Design a robot's outer arm, which bolts to a turning ring at its root and holds a tilting wrist between two sides at its far end. Measured from the root face along the axis, the ring has a 60 mm spigot, six M6 threads on a 106 mm circle and a 5 mm dowel on a 100 mm circle; the tilt axis is at 499.4 mm, with a reducer (64 mm pilot, twelve M3 on 73 mm) seated 50 mm to one side and a 78 mm bearing with a 72 mm seal from 48 mm on the other, and a 60 mm square motor, 103 mm long, lies across at 363 mm, on a plate that three M4 screws hold 52 mm to the reducer's side. The wrist is 76 mm wide, sweeps 55 mm behind its axis and tilts ±115°, its zero is set with a 3 mm key in a groove at the fork's tip, a 9 mm wire bundle runs inside, the root sees 470 N m of bending, coolant splashes, covers close both sides, and we need 600 a year.

The arm must be light, stiff and hollow from end to end, with a motor bay and a gap for the wrist. At 600 a year that suits a sand casting in A356-T6: one core forms tube, bay and gap, and the mould parts along the middle.

The tube is 104 mm across with an 82 mm bore. Six flutes, 5 mm deep, let the M6 screws and their heads lie outside the tube, and still leave 6 mm of wall. Taken as a plain tube of 94 mm, the section gives 470,000 / 34,300 = 14 MPa, against a proof stress of 165 MPa.

The fork is 144 mm wide, so the motor fits across it. Its gap of 82 mm leaves 3 mm beside the wrist, and the back of the gap lies 62.4 mm behind the tilt axis, about 7 mm clear of the sweep; its slanted mouth makes room at full tilt. The reducer's pilot and the bearing's seat share one axis and must be bored in line. Each flat side has seven M4 threads for its cover.

The part in CadQuery (millimetres):

```python
"""Forearm. X runs along the arm, with the root face at x = 135; the reducer is on the -Y side. J5 is the tilt axis."""

import math
import cadquery as cq

X, Y, Z = cq.Vector(1, 0, 0), cq.Vector(0, 1, 0), cq.Vector(0, 0, 1)


def facing(at, way, along=None):
    """The plane at a point whose z points the given way."""
    return cq.Plane(at, along or (Y if abs(way.x) > 0.99 else X), way)


def ring(circle, count, start=0):
    """Points evenly spaced on a bolt circle."""
    return [polar(circle / 2, start + 360 * k / count) for k in range(count)]


def polar(radius, angle):
    return radius * math.cos(math.radians(angle)), radius * math.sin(math.radians(angle))


def both(*points):
    """Points and their mirror images in the first axis."""
    return [(u, s * v) for u, v in points for s in ((1, -1) if v else (1,))]


def belt_centres(belt_teeth, small, large):
    free = BELT_PITCH * (belt_teeth - (small + large) / 2)
    step = BELT_PITCH * (large - small) / math.pi
    return (free + math.sqrt(free ** 2 - 2 * step ** 2)) / 4


FOREARM = 634.4
PITCH = {3: 0.5, 4: 0.7, 5: 0.8, 6: 1, 8: 1.25, 10: 1.5, 12: 1.75}
TAP_DRILL = {3: 2.5, 4: 3.3, 5: 4.2, 6: 5, 8: 6.8, 10: 8.5, 12: 10.2}
CLEAR = {3: 3.4, 4: 4.5, 5: 5.5, 6: 6.6, 8: 9, 10: 11, 12: 13.5}
RUN_OUT = 2.5  # pitches drilled past a blind thread
POINT = 0.3  # length of a drill's point, in diameters
DRAFT = math.tan(math.radians(1.2))
STOCK = 2.5  # left on cast faces that are machined
LEAD = 0.5  # lead-in chamfer
WAVE_17_D, WAVE_17_POINTS, WAVE_17_SCREW = 80, ring(73, 12, 15), 3
BEARING_D = 78
BEARING_SEAT_D = BEARING_D + 0.02
BELT_PITCH = 3
MOTOR_PULLEY, J5_LARGE = 48, 60  # teeth
J5_CENTRES = belt_centres(145, MOTOR_PULLEY, J5_LARGE)
ZERO_GROOVE = (3, 2)  # takes the mastering key
NOSE_X = 119
RING_X = NOSE_X + 1
RING_T = 15
RING_SPIGOT = (60, 3)
ROOT_X, ROOT_R, ROOT_T, ROOT_POINTS = RING_X + RING_T, 61, 13, ring(106, 6)
ROOT_PIN, ROOT_PIN_CIRCLE, ROOT_PIN_ANGLE = (5, 12), 100, 30
TUBE_R, FLUTE_R, FLUTE_DEPTH, FLUTE_END, FORE_WALL = 52, 28, 5, 358, 6
NECK = [(362, 50.5, 50.5, 2), (378, 53.5, 52.8, 2.05), (398, 58, 53, 2.25), (425, 65, 53, 2.7), (460, 68, 53, 3.2), (515, 68, 52.5, 3.4)]  # x, half width, half height, fullness
FORK_HALF, FORK_GAP, FORK_R, FORK_STRAIGHT, FORK_TAIL, FORK_TAIL_R = 72, 41, 54, 540, 443, 43
SLOT_X, SLOT_MOUTH, SLOT_FLAT = 572, 538, 28
COVER_POINTS = both((FOREARM + 47.5, 0), (604, 47), (509, 46), (437, 36.5))
J5_Y = -50
J5_PLATE_Y = -52
J5_BEARING_Y = 48
J5_MOTOR_X = FOREARM - J5_CENTRES
J5_FACE, J5_PLATE = facing((FOREARM, J5_Y, 0), -Y), facing((J5_MOTOR_X, J5_PLATE_Y, 0), -Y)
J5_PLATE_POINTS = [*both((52, 34)), (-55, -10)]
J5_WINDOW = [(-45, -33, 8), (45, -33, 8), (45, 33, 8), (-45, 33, 8), (-45, 21, 3), (-79, 21, 7), (-79, 5, 7), (-45, 5, 3)]
J5_SEAL_D = 72
J5_PILOT = (64, 6)
ROOT = facing((ROOT_X, 0, 0), -X)
ROOT_NOTCHES = ring(2 * (TUBE_R - FLUTE_DEPTH + FLUTE_R), 6)
FORK_SIDES = [facing((0, s * FORK_HALF, 0), Y * s) for s in (-1, 1)]
J6_AXIS = facing((0, 0, 0), X)


def outline(points):
    """A closed sketch through points; a third number rounds that corner."""
    sketch = cq.Sketch().polygon([p[:2] for p in points + points[:1]])
    for u, v, radius in (p for p in points if len(p) == 3):
        sketch = sketch.vertices(cq.selectors.NearestToPointSelector((u, v, 0))).fillet(radius).reset()
    return sketch


def eased(rows, count):
    """Rows at even steps on curves through the given ones, without overshoot."""
    steps = [math.dist(a[:4], b[:4]) for a, b in zip(rows, rows[1:])]
    rates = [[(v - u) / h for u, v in zip(a, b)] for a, b, h in zip(rows, rows[1:], steps)]
    slopes = [rates[0], *([2 * p * q / (p + q) if p * q > 0 else 0 for p, q in zip(a, b)] for a, b in zip(rates, rates[1:])), rates[-1]]
    for i in range(count):
        run, k = i * sum(steps) / (count - 1), 0
        while k < len(steps) - 1 and run > steps[k]:
            run, k = run - steps[k], k + 1
        t, h = run / steps[k], steps[k]
        yield [(1 + 2 * t) * (1 - t) ** 2 * a + t * (1 - t) ** 2 * h * p + t * t * (3 - 2 * t) * b + t * t * (t - 1) * h * q
               for a, b, p, q in zip(rows[k], rows[k + 1], slopes[k], slopes[k + 1])]


def turned(plane, profile):
    """Revolves a profile of (radius, height) about the plane's z."""
    section = cq.Plane(plane.origin, plane.xDir, plane.yDir * -1)
    return cq.Workplane(section).placeSketch(outline(profile)).revolve(360, (0, 0, 0), (0, 1, 0))


def raised(plane, sketch, low, high):
    return cq.Workplane(plane).workplane(offset=low).placeSketch(sketch).extrude(high - low)


def bosses(plane, points, d, low, high):
    return cq.Workplane(plane).workplane(offset=low).pushPoints(points).circle(d / 2).extrude(high - low)


def seat(floor, d, height):
    """A round machined recess, from its floor upward, with a lead-in for the pilot, bearing or seal it takes."""
    return turned(floor, [(0, 0), (d / 2, 0), (d / 2, height - LEAD), (d / 2 + 2 * LEAD, height + LEAD), (0, height + LEAD)])


def blind_holes(face, points, d, depth, drill, drill_depth):
    """Tapped or reamed holes at points of a face whose z points out of the metal; the drill goes first, and deeper."""
    tool = turned(cq.Plane.named("XY"), [(0, 1), (d / 2, 1), (d / 2, -depth), (drill / 2, -depth),
                                         (drill / 2, -drill_depth), (0, -drill_depth - POINT * drill)]).val()
    return cq.Workplane(face).pushPoints(points).eachpoint(lambda at: tool.moved(at), True)


def fork_outline(inset, y):
    """The side view of the fork and its covers: round at J5, tapering to a smaller round at the tail."""
    drop = FORK_R - FORK_TAIL_R
    sweep_r = FORK_TAIL_R + ((FORK_STRAIGHT - FORK_TAIL) ** 2 + drop ** 2) / (2 * drop)
    centre = cq.Vector(FORK_STRAIGHT, FORK_R - sweep_r, 0)
    way = (cq.Vector(FORK_TAIL, 0, 0) - centre).normalized()
    start, middle, end = [centre + w * (sweep_r - inset) for w in (Y, (Y + way).normalized(), way)]
    half = FORK_R - inset
    return (
        cq.Workplane("XZ", origin=(0, y, 0))
        .moveTo(start.x, start.y)
        .threePointArc((middle.x, middle.y), (end.x, end.y))
        .threePointArc((FORK_TAIL - FORK_TAIL_R + inset, 0), (end.x, -end.y))
        .threePointArc((middle.x, -middle.y), (start.x, -start.y))
        .lineTo(FOREARM, -half)
        .threePointArc((FOREARM + half, 0), (FOREARM, half))
        .close()
    )


def slot_outline(wall=0):
    """The side view of the gap between the tines."""
    half = [(FOREARM + 80, 75), (SLOT_MOUTH - 12 - 2 * wall, 75), (SLOT_MOUTH - 12 - 2 * wall, 64), (SLOT_X - wall, SLOT_FLAT - wall / 2, 8)]
    return outline(half + [(p[0], -p[1], *p[2:]) for p in half[::-1]])


def neck(wall=0):
    """Flares the tube into the fork; fullness 2 is an ellipse, 4 nearly square."""
    sections = []
    for x, wide, high, full in eased(NECK, 9):
        points = []
        for c, s in ring(2, 24, 180):
            size = (abs(c) ** full + abs(s) ** full) ** (-1 / full)
            points.append((size * c * (high - wall), size * s * (wide - wall)))
        oval = cq.Workplane(facing((x, 0, 0), X, Z)).spline(points, periodic=True, parameters=list(range(25)), makeWire=True)
        sections.append(oval.val())
    return cq.Solid.makeLoft(sections)


def forearm_skin():
    """The outside of the forearm as cast, parted at y = 0, before the gap is cored."""
    skin = turned(facing((0, 0, 0), X, Z), [(0, ROOT_X + 5), (TUBE_R, ROOT_X + 5), (TUBE_R, NECK[0][0] + 14), (0, NECK[0][0] + 14)])
    for y, z in ROOT_NOTCHES:
        skin = skin.cut(turned(facing((0, y, z), X, cq.Vector(0, y, z)),
                               [(0, ROOT_X), (FLUTE_R, ROOT_X), (FLUTE_R, FLUTE_END, 6), (0, FLUTE_END)]))
    flange = turned(facing((ROOT_X, 0, 0), X, Z), [(0, -6), (25, -6), (ROOT_R, -STOCK), (ROOT_R, ROOT_T + 4, 4), (TUBE_R + 1, ROOT_T + 12, 8),
                                                   (TUBE_R - 1, ROOT_T + 19), (40, ROOT_T + 20), (0, ROOT_T + 20)])
    fork = cq.Solid.makeLoft([fork_outline((abs(y) - FORK_HALF) * DRAFT, y).val()
                              for y in (FORK_HALF + STOCK, 0, -FORK_HALF - STOCK)], True)
    return skin.union(flange).union(neck()).union(fork)


def forearm_room():
    """The tube's bore, the J5 motor's bay and the bays under both covers."""
    room = (
        fork_outline(FORE_WALL, FORK_HALF + 10).extrude(2 * (FORK_HALF + 10))
        .union(neck(FORE_WALL))
        .cut(raised(cq.Plane.named("XZ"), slot_outline(FORE_WALL), -FORK_GAP - FORE_WALL, FORK_GAP + FORE_WALL))
        .cut(cq.Workplane(J5_PLATE).workplane(offset=-11).center(100, 0).rect(400, 200).extrude(8))
        .cut(bosses(J5_PLATE, J5_PLATE_POINTS, 14, -4, STOCK))
        .cut(bosses(cq.Plane.named("XZ"), [(FOREARM, 0)], 2 * FORK_R - 8, -90, 90))
    )
    for side in FORK_SIDES:
        room = room.cut(bosses(side, COVER_POINTS, 11, -26, 12))
    bore = turned(J6_AXIS, [(0, ROOT_X - 12), (27.5, ROOT_X - 12), (27.5, ROOT_X + 16), (TUBE_R - 11, ROOT_X + 24, 6), (TUBE_R - 11, 400), (0, 400)])
    tilt = turned(facing((FOREARM, 0, 0), Y), [(0, -82), (37.5, -82), (37.5, J5_Y - STOCK), (28.5, J5_Y - STOCK), (28.5, 0), (33.5, 0),
                                               (33.5, J5_BEARING_Y + STOCK), (36.5, J5_BEARING_Y + STOCK), (36.5, 82), (0, 82)])
    return (
        room.union(raised(J5_PLATE, outline(J5_WINDOW), -12, 0))
        .union(bore)
        .union(tilt)
        .union(raised(cq.Plane.named("XZ"), slot_outline(), -FORK_GAP, FORK_GAP))
    )


part = forearm_skin().cut(forearm_room())

# Machined faces and seats
part = part.cut(bosses(ROOT, [(0, 0)], 130, 0, 9))
part = part.cut(seat(facing((ROOT_X + 12, 0, 0), -X), RING_SPIGOT[0], 12))
part = part.cut(bosses(facing((ROOT_X + ROOT_T, 0, 0), X), ROOT_NOTCHES, 2 * FLUTE_R - 1, 0, 20))
for side in FORK_SIDES:
    part = part.cut(cq.Workplane(side).center(545, 0).rect(300, 120).extrude(3))
part = (
    part.cut(seat(J5_FACE, WAVE_17_D + 0.6, FORK_HALF + J5_Y))
    .cut(seat(facing((FOREARM, J5_Y + 10, 0), -Y), J5_PILOT[0], 10))
    .cut(seat(facing((FOREARM, J5_BEARING_Y, 0), Y), BEARING_SEAT_D, FORK_HALF - J5_BEARING_Y))
    .cut(seat(facing((FOREARM, J5_BEARING_Y - 8, 0), Y), J5_SEAL_D, 8))
    .cut(bosses(J5_PLATE, J5_PLATE_POINTS, 18, 0, 3))
)

# Holes
part = part.cut(bosses(ROOT, ROOT_POINTS, CLEAR[6], -ROOT_T, 1))
part = part.cut(blind_holes(ROOT, ring(ROOT_PIN_CIRCLE, 1, -ROOT_PIN_ANGLE), ROOT_PIN[0], ROOT_PIN[1] / 2 + 1,
                            ROOT_PIN[0] - 0.2, ROOT_PIN[1] / 2 + 2))
for side in FORK_SIDES:
    part = part.cut(blind_holes(side, COVER_POINTS, 4, 11, TAP_DRILL[4], 11 + RUN_OUT * PITCH[4]))
part = part.cut(bosses(J5_FACE, WAVE_17_POINTS, WAVE_17_SCREW, -9, 1))
part = part.cut(bosses(J5_PLATE, J5_PLATE_POINTS, 4, -11, 1))

# the key slides along it into the wrist's
zero_groove = (
    cq.Workplane("YZ", origin=(FOREARM + FORK_R - ZERO_GROOVE[1], FORK_GAP + 4, 0))
    .rect(16, ZERO_GROOVE[0])
    .extrude(3)
    .edges("|X")
    .fillet(1)
)
part = part.cut(zero_groove)

result = part
```
